We need a cover that guards the electronics of a 3 kg indoor sumo robot from hands and rival blades; it carries no working load, and we build 300 a year. Measured from the middle axle, x rearward and y sideways, it rests on eight posts tapped 4-40, at (−57, ±94.5), (19, ±94.5), (−66.5, ±44) and (45.5, ±44), and must stay within y ±100. A controller board fills x 9.5 to 67.5 and y ±38, its plugs stand up through the cover's level and its leads dive under the cover just ahead of it, while a second board's programming holes, ahead of x −72, must stay in reach.

The cover takes knocks and has to lie flat on eight posts, so it is one piece of 3 mm polycarbonate sheet. That is tough, and a laser cuts outline and holes in one pass.

A notch 77 mm wide, open to the rear, lets the controller stand through it with 0.5 mm on each side. The notch starts at x −6.5, 16 mm ahead of the board, and the leads turn down through that gap. The front edge stops at x −71.5, which leaves the other board's programming holes open.

The sides reach y ±99. That puts the outer 3.2 mm holes 4.5 mm from the edge, with 2.9 mm of sheet outside them. The outer corners are rounded to 6 mm and the notch's to 3 mm, so no sharp inside corner can start a crack.

The model, in build123d:

```python
"""Top deck."""

from math import dist
from build123d import *

LEFT, RIGHT = -1, 1
SIDES = (LEFT, RIGHT)
SCREW_HOLE = 3.2
SHEET = 3
PANEL_HALF_W = 99
CORNER_R = 6
DECK_CUT_Y = 55
TOP_FRONT, TOP_FRONT_Y, TOP_CORNER_X, TOP_CUT_X, TOP_REAR = -71.5, 52, -64, 24, 50
NOTCH_X, NOTCH_HALF_W, NOTCH_R = -6.5, 38.5, 3
DECK_POSTS = [(x, side * y) for x, y in ((-57, 94.5), (19, 94.5), (-66.5, 44), (45.5, 44)) for side in SIDES]


def mirrored(half):
    """A whole outline from its right half."""
    return [(x, -y) for x, y in reversed(half)] + half


def corners_at(sketch, points):
    return [v for v in sketch.vertices() if any(dist((v.X, v.Y), p) < 0.01 for p in points)]


notch = [(NOTCH_X, NOTCH_HALF_W), (TOP_REAR, NOTCH_HALF_W)]
wing = [(TOP_REAR, DECK_CUT_Y), (TOP_CUT_X, PANEL_HALF_W), (TOP_CORNER_X, PANEL_HALF_W), (TOP_FRONT, TOP_FRONT_Y)]
with BuildPart() as deck:
    with BuildSketch() as plan:
        Polygon(*mirrored(notch + wing), align=None)
        fillet(corners_at(plan, mirrored(wing)), CORNER_R)
        fillet(corners_at(plan, mirrored(notch)), NOTCH_R)
        with Locations(*DECK_POSTS):
            Circle(SCREW_HOLE / 2, mode=Mode.SUBTRACT)
    extrude(amount=SHEET)

result = deck.part
```
